- Job: tie together the sockets of a drone's two main landing legs. The legs splay outward by 20°, so every landing tries to turn the sockets in opposite directions. The thin frame in front of them should carry only the weight.
- Moments: 8 N·m from each socket in a level landing, and up to 16 N·m when one foot takes it all.
- Interfaces, with x from the centreline and z from the ground: each socket has four M3 screws, at x 54.2, 68.3, 47.3 and 61.4 with z 157.4, 162.6, 176.2 and 181.4, mirrored on the other side. The bridge lies flat between the frame and the sockets.
- Room: a battery tray's underside is at z 189. The belly's inside is at z 147 where x is 50, and at z 152 where x is 76.
- Outdoor use, with damp getting in.
- Quantity: 150 a year.

The moments act in the plane of the sockets' faces, so a flat plate on edge carries them best. I laser-cut it from 2 mm 6061-T6 aluminium and tumble off the burrs. It needs no bends and no coating.

The top edge runs up to the tray. In the middle the plate is 30 mm deep, which gives a section modulus of 2 × 30² / 6 = 300 mm³. One foot's 16 N·m then makes 53 MPa, against a yield of about 275 MPa. At the ends the lower edge drops to about z 151 to take in the lowest screws, and still clears the belly.

In a level landing each screw takes about 8,000 / (4 × 12.5) = 160 N. On 3 × 2 mm of plate that is 27 MPa. The holes are 3.2 mm, and the corners have a radius of 4 mm.

The part in build123d (millimetres):

```python
"""Leg bridge. Screwed to both main sockets: their landing moments cancel in it, and the frame takes only the weight.

Drawn lying flat: x runs from the centreline, y is the height z above the ground, and the thickness runs along the program's z."""

from build123d import *

CUT = Mode.SUBTRACT
SIDES = (1, -1)  # left, right
PLY = 3
LEG_FRAME = -161
TAIL_FRAME = 783
DECK_Z = 189
LEG_D = 8
LEG_SPLAY = 20
LEG_TRACK = 236
LEG_SOCKET, SOCKET_DEPTH, SOCKET_SCREWS = (22, 12, 32), 22, ((-7.5, 6), (7.5, 6), (-7.5, 26), (7.5, 26))
BRIDGE_T, BRIDGE_EDGE = 2, ((36, 159), (50, 151), (76, 157), (70, DECK_Z))  # the plate that ties the main sockets together
MAIN_LEG, TAIL_LEG = 182, 243  # from the foot's centre


def point(place, *at):
    return (place * Pos(*at)).position


def leg_places():
    """The centre of each foot, with z up the leg: left, right, tail."""
    half = LEG_SOCKET[1] / 2
    main = [Pos(s * LEG_TRACK / 2, LEG_FRAME + PLY + BRIDGE_T + half, LEG_D / 2) * Rot(0, -s * LEG_SPLAY, 0) for s in SIDES]
    return [*main, Pos(0, TAIL_FRAME - half, LEG_D / 2)]


def socket_places():
    return [leg * Pos(0, 0, length - SOCKET_DEPTH) for leg, length in zip(leg_places(), (MAIN_LEG, MAIN_LEG, TAIL_LEG))]


def socket_screws(k):
    """x and z of the screws of one leg socket."""
    return [(p.X, p.Z) for p in (point(socket_places()[k], x, 0, z) for x, z in SOCKET_SCREWS)]


with BuildPart() as bridge:
    with BuildSketch() as outline:
        Polygon(*BRIDGE_EDGE, *((-x, z) for x, z in reversed(BRIDGE_EDGE)), align=None)
        fillet(outline.vertices(), 4)
        with Locations(*socket_screws(0), *socket_screws(1)):
            Circle(1.6, mode=CUT)
    extrude(amount=BRIDGE_T)

result = bridge.part
```
